- The upper arm of a toy robot, hung from a shoulder pin, with a forearm pinned to it at two places.
- Datum: the point (0, 0), in mm; the forearm's side runs along +x.
- Shoulder pin at (-9.6, 12.8). The arm turns on it and stays put by the pin's friction.
- Forearm: a pin at (8, 0), and a cross-shaped axle end at (40, 0), 4.75 across with 1.8 ribs.
- Pins are 4.78 across and reach 7.9 from the middle of the joint. They have a 6.0 x 0.8 collar, and beads that spring open in the last 0.8.
- Worst load: the toy lifted by its hand, 2 N at 120 from the shoulder.
- Holes at 8 pitch let children pose and rebuild it.
- 200,000 a year.

The shoulder lies 16 mm from the datum, two holes along a leg bent by 53.13°. That is the angle of a 3-4-5 triangle, so its holes can meet the 8 mm grid again in other builds. I give the long leg six holes, counting the corner, and the short leg three more.

The pins reach 7.9 mm, so the beam is 7.8 mm thick. With a 0.8 mm counterbore on both faces, their beads open and hold. The last hole of each leg is a cross bore; the one at (40, 0) grips the forearm's axle end.

In its own plane the arm just swings on the pin. Pulled sideways by the hand, the shoulder hole sees 2 N × 120 mm = 240 N mm. The two strips beside the hole, less its counterbores, have a section modulus of about 18 mm³, so the stress is 13 MPa, little for ABS.

It is moulded between two plates. Deep pockets from both faces leave 1.1 mm edges and a 2 mm web, since a solid beam would sink. The long leg's edge has a groove, 1.4 mm wide and 0.2 mm deep, that runs from the parting line out to one face and leans in with the edge's draft of 1.2°. A round dish of that size would lie across the parting line and catch both plates as they open. Beside the pocket, the groove leaves 0.8 mm of the edge at the face, over its own width only.

The part in FreeCAD (millimetres):

```python
"""Bent beam. The corner hole is the origin; the long leg runs along +x."""

import math

import FreeCAD as App
import Part
from FreeCAD import Vector

M = 8.0  # module: pitch of studs and holes
PLAY = 0.1  # each side of a piece stands back from the grid
DRAFT = 0.6
HOLE_D = 4.9
RECESS_D, RECESS_H = 6.2, 0.8  # its counterbore
AXLE_D, AXLE_RIB = 4.75, 1.8
CROSS_GRIP, CROSS_LAND = 0.025, 0.5  # a cross bore pinches the ribs' tips on one short land, and slides with 7 to 25 N; the kit's tools hold 0.01
CROSS_D, CROSS_RIB, LEAD_IN = AXLE_D - CROSS_GRIP, AXLE_RIB + 0.02, 0.3
THICK, BEAM_W = 7.8, 7.4
BEAM_BEND = math.degrees(math.atan2(4, 3))
BEAM_RIM, BEAM_WEB = 1.1, 2.0
GROOVE_W, GROOVE_H = 1.4, 0.2  # the groove in the long leg's edge
ORIGIN, X, Z = Vector(0, 0, 0), Vector(1, 0, 0), Vector(0, 0, 1)


def polar(r, degrees):
    return r * math.cos(math.radians(degrees)), r * math.sin(math.radians(degrees))


def pin_hole(length):
    """Cutter for a hole with a counterbore at each end, centred on the origin."""
    r, big, end, step = HOLE_D / 2, RECESS_D / 2, length / 2 + PLAY, length / 2 - RECESS_H
    bore = Part.makeCylinder(r, 2 * step, Vector(0, 0, -step))
    recess = Part.makeCone(big - 0.04, big, end - step, Vector(0, 0, step))
    return bore.multiFuse([recess, recess.mirror(ORIGIN, Z)])


def cross_socket(depth, land):
    """Cutter for a cross bore from its land at z = 0 to its mouth, which has a lead-in."""
    r, flank, draft = CROSS_D / 2, CROSS_RIB / 2, (depth - land) * math.tan(math.radians(DRAFT))
    side = [(flank, 0), (flank, land), (flank + draft, depth)]
    points = [Vector(x, -M / 2, z) for x, z in side + [(-x, z) for x, z in side[::-1]]]
    rib = Part.Face(Part.makePolygon(points + points[:1])).extrude(Vector(0, M, 0))
    cross = rib.fuse(rib.rotated(ORIGIN, Z, 90)).removeSplitter()
    tips = Part.makeCylinder(r, land).fuse(Part.makeCone(r, r + draft, depth - land, Vector(0, 0, land)))
    tips = tips.rotated(ORIGIN, Z, 45)  # keeps the seam between the ribs
    lead_in = Part.makeCone(1.0, 1.3 + 2 * LEAD_IN, 3 * LEAD_IN, Vector(0, 0, depth - 3 * LEAD_IN))
    return cross.common(tips).fuse(lead_in).removeSplitter()


def cross_hole(length):
    """Cutter for a cross bore right through, with its land at the origin."""
    socket = cross_socket(length / 2, CROSS_LAND / 2)
    return socket.fuse(socket.mirror(ORIGIN, Z)).removeSplitter()


def groove():
    """Cutter for a shallow groove in an edge that looks along +y; it runs up from the parting line z = 0 and leans in with the edge's draft."""
    r = (GROOVE_W**2 / 4 + GROOVE_H**2) / (2 * GROOVE_H)
    cutter = Part.makeCylinder(r, 2 * M, Vector(0, r - GROOVE_H, -M)).rotated(ORIGIN, X, 2 * DRAFT)
    return cutter.common(Part.makeBox(M, M, M, Vector(-M / 2, -M / 2, 0)))


def bars(ends, width, z):
    """Outline at height z of two round-ended bars that meet at the origin."""
    r, angle = width / 2, 180 - BEAM_BEND
    a, b = [Vector(x, y, z) for x, y in ends]
    corner = Vector(0, 0, z)
    along = Vector(*polar(r, angle), 0)
    across = Vector(*polar(r, angle - 90), 0)
    down, up = Vector(0, -r, 0), Vector(0, r, 0)
    inner = Vector(r / math.tan(math.radians(angle / 2)), r, z)
    outer = Vector(*polar(r, 180 + angle / 2), z)
    return Part.Wire([
        Part.LineSegment(corner + down, a + down).toShape(),
        Part.Arc(a + down, a + Vector(r, 0, 0), a + up).toShape(),
        Part.LineSegment(a + up, inner).toShape(),
        Part.LineSegment(inner, b + across).toShape(),
        Part.Arc(b + across, b + along, b - across).toShape(),
        Part.LineSegment(b - across, corner - across).toShape(),
        Part.Arc(corner - across, outer, corner + down).toShape(),
    ])


def beam(ends, thickness, round_holes, cross_holes):
    """A beam about z = 0, cored from both faces between its holes. cross_holes: (x, y, angle)."""
    top, depth = thickness / 2, (thickness - BEAM_WEB) / 2
    lean, boss = 2 * math.tan(math.radians(2 * DRAFT)), BEAM_W / 2 + 0.1
    floor, core_w = top - depth, BEAM_W - 2 * BEAM_RIM

    coring = Part.makeLoft([bars(ends, core_w - lean * depth, floor), bars(ends, core_w, top)], True, True)
    web = Part.makeLoft([bars(ends, BEAM_WEB + lean * depth, floor), bars(ends, BEAM_WEB, top)], True, True)
    for x, y in round_holes + [at[:2] for at in cross_holes]:
        coring = coring.cut(Part.makeCone(boss + PLAY, boss, depth, Vector(x, y, floor)))
    coring = coring.cut(web)

    narrow = BEAM_W - lean * top
    part = Part.makeLoft([bars(ends, narrow, -top), bars(ends, BEAM_W, 0), bars(ends, narrow, top)], True, True)
    part = part.cut(coring).cut(coring.mirror(ORIGIN, Z))
    hole = pin_hole(thickness)
    for x, y in round_holes:
        part = part.cut(hole.translated(Vector(x, y, 0)))
    hole = cross_hole(thickness)
    for x, y, turn in cross_holes:
        part = part.cut(hole.rotated(ORIGIN, Z, turn).translated(Vector(x, y, 0)))
    return part


long = [(k * M, 0) for k in range(6)]
short = [polar(k * M, 180 - BEAM_BEND) for k in range(1, 4)]
part = beam((long[-1], short[-1]), THICK, long[:-1] + short[:-1], [(*long[-1], 0), (*short[-1], -BEAM_BEND)])
part = part.cut(groove().translated(Vector(3.5 * M, BEAM_W / 2, 0)))

result = part
Part.show(result)
```
